Each of four fluorescence detectors in a benchtop flow cytometer needs a stand that holds its lens, its exchangeable filter and its photomultiplier in line. That makes 2400 a year.

Datum: sample axis and top of the base plate, x outward, light at 27 mm height.

- Base plate: 9.5 mm thick, 3.4 mm holes at (24, ±6), screws from below.
- Lens: 12 mm, flat face at x = 18.25. The light arrives in a cone of 15 degrees half-angle.
- Filter holder: 16 mm wide, 5 mm thick, dropped in from above by the user. Its foot hangs at 18.3 mm and its cap rests at 53 mm. A rib, 2 mm wide and 1.5 mm high, on the side toward the sample runs from 43 mm up; the holder must fit one way only.
- Photomultiplier: 110 g, 53 mm long, flat face at x = 29, clear of the plate. M3 threads in that face at 5.5 and 12.5 mm height.

A light cover ends at x = 17.6, and a neighbouring detector leaves 20 mm of width at the front. Room light must stay out.

Lens, filter and photomultiplier line up best if one block carries all three, so this is a milled block of aluminium 6061-T6, 11 x 19 x 53 mm. It is anodised black to swallow stray light.

The filter slot is 16.3 mm wide and 5.2 mm deep, cut into the outer face and open at the top. The photomultiplier's flat face closes it, which saves a cover. A groove in the slot's floor takes the holder's rib; turned round, the holder won't go in.

In front, a 12.1 mm seat holds the lens, with a 10.5 mm aperture behind it. The cone is 2 x 18.25 x tan 15° = 9.8 mm wide where it enters the lens, so the edge doesn't clip it.

Two screws below the slot hold the photomultiplier, their heads sunk 3.2 mm so that they clear the light cover. Its weight tips the block about the outer edge, 5 mm from the foot screws: 1.08 N x 26.5 / 5 = 5.7 N on the pair. Their M3 threads are 7.5 mm deep.

The part in FreeCAD (millimetres):

```python
"""Detector mount."""

import FreeCAD as App
import Part
from FreeCAD import Vector

UP = Vector(0, 0, 1)
FORE = Vector(1, 0, 0)
PITCH = {2.5: 0.45, 3: 0.5, 4: 0.7, 5: 0.8, 6: 1, 6.35: 0.907, 12: 1}
BEAM = 27
MOUNT_X = 18
PMT_X = 29
PMT_W = 19
PMT_TOP = 53
SLOT_X = 23.8
SLOT_Z = 18
MOUNT_FEET, PMT_SCREWS = [(24, -6), (24, 6)], (5.5, 12.5)
APERTURE = 10.5
LENS_SEAT = 12.1
LENS_DEEP = 2.3
HEAD_DEEP = 3.2
FOOT_TAP = 7.5
HOLDER_W = 16
KEY_LOW, KEY_H = 16, 1.5  # a rib lets the holder in one way only


def block(x0, x1, y0, y1, z0, z1):
    return Part.makeBox(x1 - x0, y1 - y0, z1 - z0, Vector(x0, y0, z0))


def rod(d, deep, start, way):
    return Part.makeCylinder(d / 2, deep, start, way)


def drilled(d, deep, start, way):
    """A blind hole that ends in the drill's point."""
    point = Part.makeCone(d / 2, 0, 0.3 * d, start + way * deep, way)
    return rod(d, deep, start, way).fuse(point)


def filter_slot():
    """Takes the filter holder; the detector's face closes it."""
    w = HOLDER_W + 0.3
    s = block(SLOT_X, PMT_X, -w / 2, w / 2, SLOT_Z, PMT_TOP + 4)
    corners = [e for e in s.Edges if e.BoundBox.XLength > 1 and e.BoundBox.YLength < 1 and e.BoundBox.ZLength < 1]
    return s.makeFillet(3.3, corners)


def key_groove():
    x = SLOT_X - KEY_H - 0.3
    mid = BEAM + KEY_LOW + 7
    r = 5.2 / 2
    low, high = mid - 20 / 2 + r, mid + 20 / 2 - r
    a, b = Vector(x, -r, low), Vector(x, r, low)
    c, d = Vector(x, r, high), Vector(x, -r, high)
    outline = Part.Wire([
        Part.Arc(a, Vector(x, 0, low - r), b).toShape(),
        Part.LineSegment(b, c).toShape(),
        Part.Arc(c, Vector(x, 0, high + r), d).toShape(),
        Part.LineSegment(d, a).toShape(),
    ])
    return Part.Face(outline).extrude(FORE * (PMT_X - SLOT_X))


p = block(MOUNT_X, PMT_X, -PMT_W / 2, PMT_W / 2, 0, PMT_TOP)
p = p.cut(filter_slot())
p = p.cut(key_groove())

beam = Vector(MOUNT_X, 0, BEAM)
p = p.cut(rod(APERTURE, SLOT_X - MOUNT_X, beam, FORE))
p = p.cut(rod(LENS_SEAT, LENS_DEEP, beam, FORE))

for z in PMT_SCREWS:
    screw = Vector(MOUNT_X, 0, z)
    p = p.cut(rod(3.4, PMT_X - MOUNT_X, screw, FORE))
    p = p.cut(rod(6, HEAD_DEEP, screw, FORE))

for x, y in MOUNT_FEET:
    foot = Vector(x, y, 0)
    p = p.cut(rod(3, FOOT_TAP, foot, UP))
    p = p.cut(drilled(3 - PITCH[3], FOOT_TAP + 3 * PITCH[3], foot, UP))

result = p.removeSplitter()
Part.show(result)
```
